Copper wires in a 460 V motor must never touch the iron of the stator's slots. We need an insulating lining for each slot: 36 in a motor, 108,000 a year.

All radii are from the shaft's axis. The core is 85 mm long. A slot starts at radius 50 mm, where it is 4.45 mm wide, and widens to 6.72 mm at radius 63; from there a round end reaches 66.7 mm. Toward the bore it has a mouth 2.6 mm wide, through which 53 wires of 0.9 mm are drawn in. A separate wedge then closes it, lying against the inside of the lining between radii 51.8 and 55 mm.

Beyond both ends of the core the wires turn aside and could touch the core's edges. Everything is varnished and baked at the end. Leave as much of the slot as you can to the copper.

The lining is a thin trough that follows the slot's walls and round end and stays open toward the bore, so the wires can enter. Polyester film insulates well at small thickness. A steel-rule die cuts it, and a hot form sets the fold.

The film is 0.25 mm thick. The supply peaks at 460 × 1.41 = 650 V, or 2.6 kV/mm, a small part of what polyester film withstands. It costs the copper only 0.5 mm of the slot's width.

Its length is 91 mm. The 3 mm that stand out at each end keep the wires off the core's sharp edges where they turn aside.

The legs run in as far as radius 50 mm. They therefore pass behind the wedge over its full lap, and no gap opens between the two through which a wire could reach a tooth.

The model, in build123d:

```python
"""Slot liner."""

from math import radians, tan
from build123d import *

STACK_L = 85
SLOTS = 36
SLOT_FROM = 50
SLOT_TO = 63
TOOTH_W = 4.3
LINER_T = 0.25
LINER_CUFF = 3
LINER_L = STACK_L + 2 * LINER_CUFF


def across(x, way=1):
    """The plane square to the shaft at x; its own x points up."""
    return Plane((x, 0, 0), x_dir=(0, 0, 1), z_dir=(way, 0, 0))


def drop(r0, w0, r1, w1, round_root=True):
    """A slot along +u from radius r0 to r1, w0 and w1 wide, with a round outer end."""
    with BuildSketch() as slot:
        with BuildLine():
            Line((r0, -w0 / 2), (r1, -w1 / 2))
            TangentArc((r1, -w1 / 2), (r1, w1 / 2), tangent=(r1 - r0, (w0 - w1) / 2))
            Line((r1, w1 / 2), (r0, w0 / 2))
            if round_root:
                ThreePointArc((r0, w0 / 2), (r0 - w0 / 2, 0), (r0, -w0 / 2))
            else:
                Line((r0, w0 / 2), (r0, -w0 / 2))
        make_face()
    return slot.sketch


def slot_width(r):
    """Between two teeth of even width, at this radius."""
    return 2 * r * tan(radians(180 / SLOTS)) - TOOTH_W


def stator_slot(inset=0.0, start=SLOT_FROM):
    """A slot, less inset at its walls."""
    return drop(start, slot_width(start) - 2 * inset, SLOT_TO, slot_width(SLOT_TO) - 2 * inset, round_root=False)


with BuildPart() as liner:
    with BuildSketch(across(0)):
        add(stator_slot())
        add(stator_slot(LINER_T), mode=Mode.SUBTRACT)
    extrude(amount=LINER_L / 2, both=True)

result = liner.part
```
